Holds a horizontal clamping screw that pushes work sideways against stops on a welding table.

- Stands in a table hole of 15.9 mm bore, 15.88 mm deep, with a 17.1 mm chamfered mouth. It is plugged in by hand and must not stick out below.
- The screw is M10. Its axis is 48 mm above the table and crosses the hole's axis.
- The screw is turned by a short bar and pushes with up to 800 N.
- The body may turn in its hole to aim the screw.
- Spatter, dust and frequent use; the thread must last.
- 600 a year, two for each table.

The push of 800 N acts 48 mm above the table, so the root of the plug is the place to check. It sees 38.4 N m. If the 15.8 mm plug takes all of that, the stress is 38,400 / 387 = 99 MPa, which free-cutting steel carries. Aluminium would also wear sooner in the thread.

The body is turned in one piece: a plug 15 mm long, a 22 mm cylinder that seats on the table, and chamfers at both ends. At 66 mm high it has 18 mm above the screw's axis.

The M10 thread is tapped straight across the cylinder. The 22 mm diameter gives it more than two diameters of engagement and leaves 6 mm of steel on each side. Being round, the body can face any way. It is blackened against rust, which adds almost nothing to the plug's size.

CAD program (build123d, mm):

```python
"""Side clamp body."""

import functools
from collections import namedtuple
from types import SimpleNamespace as Sizes
from build123d import *

Y = Vector(0, 1, 0)
CUT = Mode.SUBTRACT
PITCH = {2.5: 0.45, 3: 0.5, 4: 0.7, 5: 0.8, 6: 1, 8: 1.25, 10: 1.5, 12: 1.75, 16: 2}
FINE = 1  # pitch of fine threads, of which this part has none
PIN_D, PIN_L = 15.8, 15  # plugs into the 5/8 inch grid
SIDE_CLAMP = Sizes(d=22, h=66, screw_z=48, out=34)
Bore = namedtuple("Bore", "at along d depth thread sink ream fine", defaults=(0, 0, False, False))


def outline(points, plane=Plane.XY):
    """A closed sketch through points (u, v), or (u, v, radius) where the corner is round."""
    with BuildSketch(plane) as sketch:
        Polygon(*[p[:2] for p in points], align=None)
        for u, v, radius in [p for p in points if len(p) == 3]:
            fillet(sketch.vertices().sort_by_distance((u, v, 0))[0], radius)
    return sketch.sketch


def turned(points, at=Plane.XY, mode=Mode.ADD):
    """Revolves an outline of (radius, height) about a plane's normal."""
    revolve(outline(points, Plane(at.origin, at.x_dir, -at.y_dir)), Axis(at.origin, at.z_dir), mode=mode)


def tap_drill(d, fine=False):
    return round(d - (FINE if fine else PITCH[d]) + 0.001, 1)


@functools.cache
def drilled_room(d, depth, thread, sink, fine):
    core = (tap_drill(d, fine) if thread else d) / 2
    mouth = [(sink / 2, -0.01), (sink / 2, 0), (d / 2, (sink - d) / 2)] if sink else [(d / 2, -0.01)]
    with BuildPart() as room:
        turned([(0, -0.01), *mouth, *([(d / 2, thread), (core, thread)] if thread else []), (core, depth), (0, depth + 0.6 * core)])
    return room.part


def drill(bores):
    add([Plane(b.at, z_dir=b.along).location * drilled_room(b.d, b.depth, b.thread, b.sink, b.fine) for b in bores], mode=CUT)


def tapped(at, along, d, thread):
    return Bore(at, along, d, thread + 1.6 * PITCH[d], thread)


def tapped_through(at, along, d, thickness):
    return tapped(at, along, d, thickness + 2.2 * PITCH[d])


PIN_LINE = [(0, -PIN_L), (PIN_D / 2 - 1, -PIN_L), (PIN_D / 2, 1 - PIN_L), (PIN_D / 2, 0)]


def make_stop(d, height):
    with BuildPart() as stop:
        turned([*PIN_LINE, (d / 2, 0), (d / 2, height - 1), (d / 2 - 1, height), (0, height)])
    return stop.part


SIDE_CLAMP_HOLES = [tapped_through((0, SIDE_CLAMP.d / 2, SIDE_CLAMP.screw_z), -Y, 10, SIDE_CLAMP.d)]

with BuildPart() as body:
    add(make_stop(SIDE_CLAMP.d, SIDE_CLAMP.h))
    drill(SIDE_CLAMP_HOLES)

result = body.part
```
